Please design the top of a controller box, on which a vacuum pump stands. Coordinates are from the pump's axis, y to the rear.

The box's outline runs through (±163, −163), (±163, 85) and (±85, 163). Inside are eight posts with M5 threads at (±156, −154), (±156, −48), (±156, 77) and (±70, 156).

The pump's base, 316 mm across, sits 2 mm above on washers round M8 screws at (−60, −80), (90, −46) and (±45, 104). From it hang a connector, 74 mm over its screw heads, at the centre; a heater, 19.6 mm across, at (0, 112); and a sensor, 11.5 mm across, at (50, 135).

The box holds 230 V mains. A 22 mm cooling plate, which is earthed, lies against the underside. The M8 screws clamp it, and M4 threads at (±90, ±90) must carry it while the pump is off.

On the bench the whole 51 kg bears down here. Indoor air; 300 yearly.

A flat sheet is enough, since the cooling plate stiffens its middle. I laser-cut it from 3 mm 5052 to the box's outline and anodise it, but mask a ring 20 mm across round each M4 hole on the underside. Anodising insulates, and the lid gets its earth from the cooling plate there, so the plate must be bare at these four places too.

Only the strip between the plate's M4 screws and the posts bends freely, at most 92 mm. If only four posts shared the 500 N, each would take 125 N. On a 100 mm width that gives 125 × 92 × 6/(100 × 3²) = 77 MPa, well under the yield of about 190.

The plate's four M4 screws lie under the pump's base, where only 2 mm is free, so they are countersunk flush. The countersinks are 2.2 mm deep and fit within the 3 mm. The post screws lie outside the base and have plain 5.5 mm holes.

The openings let the pump's parts through without touching: 80 mm for the connector, 22 mm for the heater and 16 mm for the sensor, with 3, 1.2 and 2.2 mm all round. The M8 screws have 9 mm holes.

CAD program (CadQuery, mm):

```python
"""Lid."""

import cadquery as cq

CLEAR = {3: 3.4, 4: 4.5, 5: 5.5, 6: 6.6, 8: 9}
HEATER_AT = (0, 112)
THERMISTOR_AT = (50, 135)
PUMP_SCREWS = [(-60, -80), (90, -46), (45, 104), (-45, 104)]  # M8, into the pump's base
HALF = 163
CORNER = 85
WALL = 2
BEND_R = 2
LID_T = 3
POST = 10
BOX = [(-HALF, CORNER), (-HALF, -HALF), (HALF, -HALF), (HALF, CORNER), (CORNER, HALF), (-CORNER, HALF)]
POST_AT = HALF - WALL - POST / 2
POSTS = [(side * x, y) for side in (-1, 1) for x, y in ((POST_AT, -154), (POST_AT, -48), (POST_AT, 77), (70, POST_AT))]
HEADER_ROOM, HEATER_ROOM, HANGER_SCREWS = 80, 22, [(x, y) for x in (-90, 90) for y in (-90, 90)]
LID_HOLES = [(HEADER_ROOM, [(0, 0)]), (HEATER_ROOM, [HEATER_AT]), (16, [THERMISTOR_AT]), (CLEAR[8], PUMP_SCREWS), (CLEAR[5], POSTS)]


def countersunk(body, points, d):
    top = body.faces(">Z").workplane(origin=(0, 0, 0))
    return top.pushPoints(points).cskHole(CLEAR[d], 2 * 1.12 * d, 90)


part = cq.Workplane("XY").polyline(BOX).close().extrude(LID_T).edges("|Z").fillet(BEND_R + WALL)
for d, points in LID_HOLES:
    part = part.faces(">Z").workplane(origin=(0, 0, 0)).pushPoints(points).hole(d)

result = countersunk(part, HANGER_SCREWS, 4)
```
